The user of a magnetic sweeper draws this sleeve up the pole with a gloved hand to drop the scrap. A spring brings it back.

Datum: the axis of its cross pin, at rest. The pole is a 21 mm tube. The pin, a bought grooved pin of 4 x 28 mm with crests at 4.3 mm, runs fore and aft through two slots in the tube and must sit tight in the sleeve. Travel is 36 mm upward. The slots reach from 4 mm below the datum to 38 mm above it; keep chips out of them at both ends of the travel.

The neck of the head, 22 mm across, ends 57 mm below the datum. With the pole at its shortest, the next part above begins 150 mm up.

The hand pulls 53 N in normal use and 150 N at worst. We need 30,000 a year at low cost.

A whole gloved hand should fit, and the slots must stay covered. At 102 mm long, centred on the pin, the sleeve spans 51 mm each way at rest. Drawn up 36 mm it still reaches 15 mm below the datum, so the slots are hidden throughout. It clears the neck by 6 mm at rest.

It is moulded in PP, which slides on the tube without grease. The body is 26 mm across. In the middle it swells to 29 mm, which gives the hand something to pull against, buries the 28 mm pin and thickens the wall to 3.8 mm there. The pin ends 0.5 mm inside the surface, so at 150 N it bears 150 / (2 x 4 x 3.3) = 6 MPa. The pin hole is 4 mm, so the crests bite.

The bore is 21.4 mm in the middle and widens toward both ends, because two cores meet there. The middle guides the sleeve, and the pin in its slots keeps it from turning.

The model, in CadQuery:

```python
"""Release slide."""

import math
import cadquery as cq

DRAFT = 0.6
SLIDE_D, SLIDE_L, SLIDE_BORE, BULGE_D, BULGE_L = 26, 102, 21.4, 29, 25
PIN_D = 4
BLEND_R = 10


def slide_cores():
    """The two drafted bores along z, narrowest where they meet and wider toward the ends."""
    mouth = SLIDE_BORE / 2 + SLIDE_L * math.tan(math.radians(DRAFT))
    return (
        cq.Workplane("XZ")
        .polyline([(0, SLIDE_L), (mouth, SLIDE_L), (SLIDE_BORE / 2, 0), (mouth, -SLIDE_L), (0, -SLIDE_L)])
        .close()
        .revolve(360, (0, 0, 0), (0, 1, 0))
    )


r, end, bulge = SLIDE_D / 2, SLIDE_L / 2, BULGE_L / 2

# The bulge is an arc about (arc_x, 0), blended into the straight sides
rise = BULGE_D / 2 - r
arc_r = (bulge**2 + rise**2) / (2 * rise)
arc_x = BULGE_D / 2 - arc_r
blend_z = math.sqrt((arc_r + BLEND_R) ** 2 - (r + BLEND_R - arc_x) ** 2)
share = arc_r / (arc_r + BLEND_R)
touch_x, touch_z = arc_x + (r + BLEND_R - arc_x) * share, blend_z * share

slide = (
    cq.Workplane("XZ")
    .moveTo(0, end)
    .lineTo(r, end)
    .lineTo(r, blend_z)
    .tangentArcPoint((touch_x, touch_z), relative=False)
    .threePointArc((BULGE_D / 2, 0), (touch_x, -touch_z))
    .tangentArcPoint((r, -blend_z), relative=False)
    .lineTo(r, -end)
    .lineTo(0, -end)
    .close()
    .revolve(360, (0, 0, 0), (0, 1, 0))
    .faces("<Z or >Z")
    .edges()
    .fillet(0.6)
)
slide = slide.cut(slide_cores())
slide = slide.cut(cq.Workplane("XZ").circle(PIN_D / 2).extrude(BULGE_D, both=True))

result = slide
```
